Four bare copper rings behind a motor's windings need a holder that keeps them apart at 200 V and keeps all leads off the rotor. z = 0 is the rear of the winding heads, positive rearward; angles run from +X.

The rings are of 1.4 wire, at radii 42, 45, 48 and 51. Leads of 0.7 rise to them, 0.45 off each coil's centre, toward larger angles: radius 42 at 45° and 255°; 45 at 135° and 285°; 48 at 15° and 165°; 51 at 75, 105, 195, 225, 315 and 345°.

The winding heads end in walls at radii 53.5 to 54.8, with notches 3 wide and 3 deep at 15° and every 30°. A three-pin header stands at z 1.8 with 2 mm ears; its 2.9 x 9.5 tapping screws are at (±13, 33).

A 47 mm bearing on the rotor passes through at assembly. The rotor spins below z -9; a fixed hub starts at z 7. Stay inside radius 57. Annual need 60,000.

The holder insulates live copper beside hot windings, so it is moulded in flame-retardant PBT with glass fibre. All its features draw along the axis, and the mould needs no slide.

Each ring lies in a groove 1.6 wide, on a floor 1.8 thick. The walls are 3 high and stand 1.6 over the wire, so wires in neighbouring grooves don't face each other through open air.

Twelve holes let the leads through. They narrow from 2.4 to 1.2 and so guide a 0.7 wire that arrives off centre. Four keys, 2.9 wide and 2 deep, enter the notches at 45° and every 90°, and both centre and clock the part. They would enter at any turn of 30°, but the twelve leads meet their holes at only one.

The bore is 50, to pass the 47 bearing. A collar round it rises to z 6.2, 0.8 short of the fixed hub, and walls the leads off from the shaft. Two bosses reach down to z -6, 3 mm clear of the rotor; with the floor they give the header's screws 7.8 of depth for the 7.5 that they need.

The model, in FreeCAD:

```python
"""Bus carrier. Four grooves keep the bus rings apart, and keys centre and clock it on the insulators. Its web and collar wall the leads off from the rotor."""

import FreeCAD as App
import Part
from FreeCAD import Vector
from math import atan2, cos, degrees, hypot, radians, sin, tan

DRAFT = 1
MOULDED_PLAY = 0.2
REAR_BEARING_Z = 76
STACK_Z = 26
SHEET = 0.5
LAYERS = 64
TEETH = 12
FIRST_TOOTH = 45
STACK = SHEET * LAYERS
STACK_END = STACK_Z + STACK
YOKE_X = 53.5
CHEEK_H = 11
CHEEK_T = 1.3
CHEEK_NOTCH = 3
BUS = {"U": (42, (0, 7)), "V": (45, (8, 3)), "W": (48, (11, 4)), "N": (51, (10, 9, 6, 5, 2, 1))}
BUS_Z = STACK_END + CHEEK_H
BUS_WIRE = 1.4
BUS_BEND = 1.5
BUS_FLOOR, BUS_WALL, BUS_RIM, BUS_GROOVE, BUS_KEY_L, LEAD_D, LEAD_HOLE_D = 1.8, 3, 1.3, BUS_WIRE + MOULDED_PLAY, 2, 0.7, (1.2, 2.4)
GUARD_BORE, GUARD_GAP, GUARD_BOSS_D, GUARD_BOSS_L, GUARD_PILOT = 50, 0.8, 6, 6, 2.4
PHASE_EARS = [(-13, 33), (13, 33)]


def polar(r, angle):
    return r * cos(radians(angle)), r * sin(radians(angle))


TOOTH_PITCH = 360 / TEETH
TOOTH_ANGLES = [FIRST_TOOTH + k * TOOTH_PITCH for k in range(TEETH)]


def section(*points):
    """Half section for a revolve, from (radius, z); a third number rounds that corner."""
    corners = [Vector(p[0], 0, p[1]) for p in points]
    edges, ends = [], []
    for i, p in enumerate(points):
        corner = corners[i]
        if len(p) > 2:
            back = (corners[i - 1] - corner).normalize()
            ahead = (corners[(i + 1) % len(corners)] - corner).normalize()
            half_angle = back.getAngle(ahead) / 2
            setback = p[2] / tan(half_angle)
            start, end = corner + back * setback, corner + ahead * setback
            middle = corner + (back + ahead).normalize() * (p[2] / sin(half_angle) - p[2])
            ends.append((start, end, Part.Arc(start, middle, end).toShape()))
        else:
            ends.append((corner, corner, None))
    for i, (start, end, arc) in enumerate(ends):
        if arc:
            edges.append(arc)
        edges.append(Part.LineSegment(end, ends[(i + 1) % len(ends)][0]).toShape())
    return Part.Face(Part.Wire(edges))


def on_tooth(tooth, x, y):
    """A point given along and across that tooth."""
    return polar(hypot(x, y), TOOTH_ANGLES[tooth] + degrees(atan2(y, x)))


def key_outline(inset, z):
    x = YOKE_X + CHEEK_T / 2 + 0.2
    dx = (CHEEK_T + 0.2) / 2 - inset
    dy = (CHEEK_NOTCH - MOULDED_PLAY / 2) / 2 - inset
    return Part.makePolygon([Vector(x - dx, -dy, z), Vector(x + dx, -dy, z), Vector(x + dx, dy, z), Vector(x - dx, dy, z), Vector(x - dx, -dy, z)])


LEAD_OFFSET = BUS_BEND - (BUS_WIRE + LEAD_D) / 2
COIL_LEADS = [(tooth, r) for r, teeth in BUS.values() for tooth in teeth]

radii, top, half = [r for r, _ in BUS.values()], BUS_FLOOR + BUS_WALL, BUS_GROOVE / 2
grooves = [p for r in radii[::-1] for p in ((r + half + 0.05, top), (r + half, BUS_FLOOR), (r - half, BUS_FLOOR), (r - half - 0.05, top))]
bore, collar, inner, outer, rim = GUARD_BORE / 2, REAR_BEARING_Z - GUARD_GAP - BUS_Z, radii[0] - half - BUS_RIM, radii[-1] + half + BUS_RIM, YOKE_X + CHEEK_T + 0.5
profile = section((bore, 0), (rim, 0), (rim - 0.05, BUS_FLOOR), (outer, BUS_FLOOR, 0.5), (outer - 0.05, top), *grooves, (inner + 0.05, top), (inner, BUS_FLOOR, 0.5),
                  (bore + BUS_RIM + 0.2, BUS_FLOOR, 0.5), (bore + BUS_RIM + 0.1, collar), (bore + 0.1, collar))
carrier = profile.revolve(Vector(0, 0, 0), Vector(0, 0, 1), 360)

key = Part.makeLoft([key_outline(0, 0), key_outline(BUS_KEY_L * tan(radians(5 * DRAFT)), -BUS_KEY_L)], True, True)
keys = [key.rotated(Vector(0, 0, 0), Vector(0, 0, 1), FIRST_TOOTH + k * 90) for k in range(4)]

# bosses for the header's screws
bosses = [Part.makeCone(GUARD_BOSS_D / 2 - 0.1, GUARD_BOSS_D / 2, GUARD_BOSS_L, Vector(x, y, -GUARD_BOSS_L)) for x, y in PHASE_EARS]
pilots = [Part.makeCylinder(GUARD_PILOT / 2, GUARD_BOSS_L + BUS_FLOOR + 2, Vector(x, y, -GUARD_BOSS_L - 1)) for x, y in PHASE_EARS]

# funnels for the leads
funnels = [Part.makeCone(LEAD_HOLE_D[1] / 2, LEAD_HOLE_D[0] / 2, BUS_FLOOR, Vector(*on_tooth(tooth, r, LEAD_OFFSET), 0)) for tooth, r in COIL_LEADS]

carrier = carrier.multiFuse(keys + bosses).removeSplitter()
carrier = carrier.cut(pilots + funnels)

result = carrier
Part.show(result)
```
